Design the housing of a small pneumatic gripper. It encloses the mechanism and carries it on the customer's machine. Datum: centre between the feet of the frame's two posts, x along the jaws' travel, z up.

- Posts: 20 mm wide in y, x 19.3 to 25.7 on both sides. Each has M3 threads in its foot at x ±22.5, y ±7. Those at (-22.5, 7) and (22.5, -7) hold the housing; the customer uses the others.
- Customer's M3 side screws pass through everything at x ±22.5, z 10.2, and must clamp without bending the walls.
- Air fittings, 8.5 mm across, screw into the posts from outside: -x end at z 5.45, +x end at z 14.95. Their release collars need the room beyond x ±37.
- Above z 14.4 the mechanism reaches x ±31.3 and y ±10.05.
- Finger faces at z 46.7 stay at least 1.5 mm proud.

Outside width: 30 mm at most. Ambient -20 to +80 °C. Up to 500 a year.

The side screws decide the inside. If the cavity were wide all the way down, they would pull the walls in. So up to 12.3 mm above the feet it is 20.1 mm wide, 0.1 more than the posts, and the screws clamp solid metal. Above that it opens to 63.5 x 21 mm for the moving pieces. A 30 degree ramp over the step leads the posts in.

I mill it from 6061 bar and anodise it. The cavity is 43.1 mm deep, and its lower corners of about R6 let a 12 mm cutter reach the floor. The upper walls are 2.5 mm at the sides and 2.7 at the ends. The 2.5 mm floor takes two countersunk M3 heads and has two plain 3.4 mm holes on the other diagonal.

The end holes are 9 mm, which leaves 0.25 mm round each fitting. Outside it measures 68.9 x 26 x 45.6 mm, so the finger faces stand 3.6 mm above the rim.

The model, in FreeCAD:

```python
"""Housing. Origin: the middle of its underside, 2.5 mm below the posts' feet, so every height here is 2.5 more than in the brief."""

import math

import FreeCAD as App
import Part
from FreeCAD import Vector

M3_CLEAR = 3.4
M3_SINK = 6.9
EDGE, LEAD_IN = 0.2, 0.3
FACE_Z = 49.2
POST_PITCH, FOOT_PITCH = 45.0, 14.0
POST_X = POST_PITCH / 2
SIDE_HOLE_Z = FACE_Z - 36.5
CYLINDER_PITCH = 9.5
CLOSE_Z, OPEN_Z = SIDE_HOLE_Z - CYLINDER_PITCH / 2, SIDE_HOLE_Z + CYLINDER_PITCH / 2
PORTS = ((-1, CLOSE_Z), (1, OPEN_Z))  # end, height
HOUSING_SCREWS = [(-POST_X, FOOT_PITCH / 2), (POST_X, -FOOT_PITCH / 2)]
BOTTOM_MOUNTS = [(x, -y) for x, y in HOUSING_SCREWS]
HOUSING_L, HOUSING_W, HOUSING_H, HOUSING_R = 68.9, 26.0, 45.6, 5.0
CAVITY_L, CAVITY_W, CAVITY_R = 63.5, 21.0, 6.5
FLOOR, RIM_CHAMFER, PORT_HOLE = 2.5, 1.3, 9.0
POST_W = 20.0
SEAT_W, SEAT_Z, SEAT_RAMP = POST_W + 0.1, 15.6, 30  # the ramp, in degrees from the wall, takes the whole step
SEAT_STEP = (CAVITY_W - SEAT_W) / 2
SEAT_L, SEAT_R = CAVITY_L - 2 * SEAT_STEP, CAVITY_R - SEAT_STEP
RAMP_Z = SEAT_Z - SEAT_STEP / math.tan(math.radians(SEAT_RAMP))  # the ramp's lower end


def end_plane(end, x, z):
    """A plane at height z that looks out of the gripper's -x or +x end."""
    return App.Placement(Vector(end * x, 0, z), App.Rotation(Vector(0, 0, 1), Vector(end, 0, 0)))


def side_mouths(width, z):
    """Both mouths of both side mounting holes, on a body of that width."""
    return [
        App.Placement(Vector(end * POST_X, side * width / 2, z), App.Rotation(Vector(1, 0, 0), -side * 90))
        for end in (-1, 1)
        for side in (-1, 1)
    ]


def rounded_rectangle(length, width, radius, z):
    """A wire around the z axis, at height z."""
    x, y = length / 2, width / 2
    cx, cy = x - radius, y - radius
    up = Vector(0, 0, 1)
    return Part.Wire([
        Part.makeCircle(radius, Vector(cx, cy, z), up, 0, 90),
        Part.makeLine(Vector(cx, y, z), Vector(-cx, y, z)),
        Part.makeCircle(radius, Vector(-cx, cy, z), up, 90, 180),
        Part.makeLine(Vector(-x, cy, z), Vector(-x, -cy, z)),
        Part.makeCircle(radius, Vector(-cx, -cy, z), up, 180, 270),
        Part.makeLine(Vector(-cx, -y, z), Vector(cx, -y, z)),
        Part.makeCircle(radius, Vector(cx, -cy, z), up, 270, 360),
        Part.makeLine(Vector(x, -cy, z), Vector(x, cy, z)),
    ])


def countersunk_hole(radius, sink_radius, depth, placement):
    """A hole with a 90 degree countersink, down from the placement's xy plane."""
    down = Vector(0, 0, -1)
    hole = Part.makeCylinder(radius, depth, Vector(0, 0, 0), down)
    sink = Part.makeCone(sink_radius, radius, sink_radius - radius, Vector(0, 0, 0), down)
    return hole.fuse(sink).transformed(placement.toMatrix())


housing = Part.Face(rounded_rectangle(HOUSING_L, HOUSING_W, HOUSING_R, 0)).extrude(Vector(0, 0, HOUSING_H))
housing = housing.makeChamfer(RIM_CHAMFER, [e for e in housing.Edges if e.CenterOfMass.z > HOUSING_H - 0.01])
housing = housing.makeChamfer(EDGE, [e for e in housing.Edges if e.CenterOfMass.z < 0.01])

seat_bottom = rounded_rectangle(SEAT_L, SEAT_W, SEAT_R, FLOOR)
seat_top = rounded_rectangle(SEAT_L, SEAT_W, SEAT_R, RAMP_Z)
cavity_bottom = rounded_rectangle(CAVITY_L, CAVITY_W, CAVITY_R, SEAT_Z)
seat = Part.Face(seat_bottom).extrude(Vector(0, 0, RAMP_Z - FLOOR))
ramp = Part.makeLoft([seat_top, cavity_bottom], True, True)
cavity = Part.Face(cavity_bottom).extrude(Vector(0, 0, HOUSING_H))
housing = housing.cut([seat, ramp, cavity])

cavity_rim = [
    e
    for e in housing.Edges
    if e.CenterOfMass.z > HOUSING_H - 0.01
    and abs(e.CenterOfMass.x) < CAVITY_L / 2 + 0.01
    and abs(e.CenterOfMass.y) < CAVITY_W / 2 + 0.01
]
housing = housing.makeChamfer(LEAD_IN, cavity_rim)

holes = []
for mouth in side_mouths(HOUSING_W, SIDE_HOLE_Z):
    holes.append(countersunk_hole(M3_CLEAR / 2, M3_CLEAR / 2 + EDGE, HOUSING_W / 4, mouth))  # side mounting, for M3 x 30
for end, z in PORTS:
    port = end_plane(end, HOUSING_L / 2, z)
    holes.append(countersunk_hole(PORT_HOLE / 2, PORT_HOLE / 2 + EDGE, HOUSING_L - CAVITY_L, port))
for x, y in BOTTOM_MOUNTS:
    holes.append(Part.makeCylinder(M3_CLEAR / 2, 3 * FLOOR, Vector(x, y, -FLOOR)))
for x, y in HOUSING_SCREWS:
    underside = App.Placement(Vector(x, y, 0), App.Rotation(Vector(1, 0, 0), 180))
    holes.append(countersunk_hole(M3_CLEAR / 2, M3_SINK / 2, 2 * FLOOR, underside))
housing = housing.cut(holes)

result = housing
Part.show(result)
```
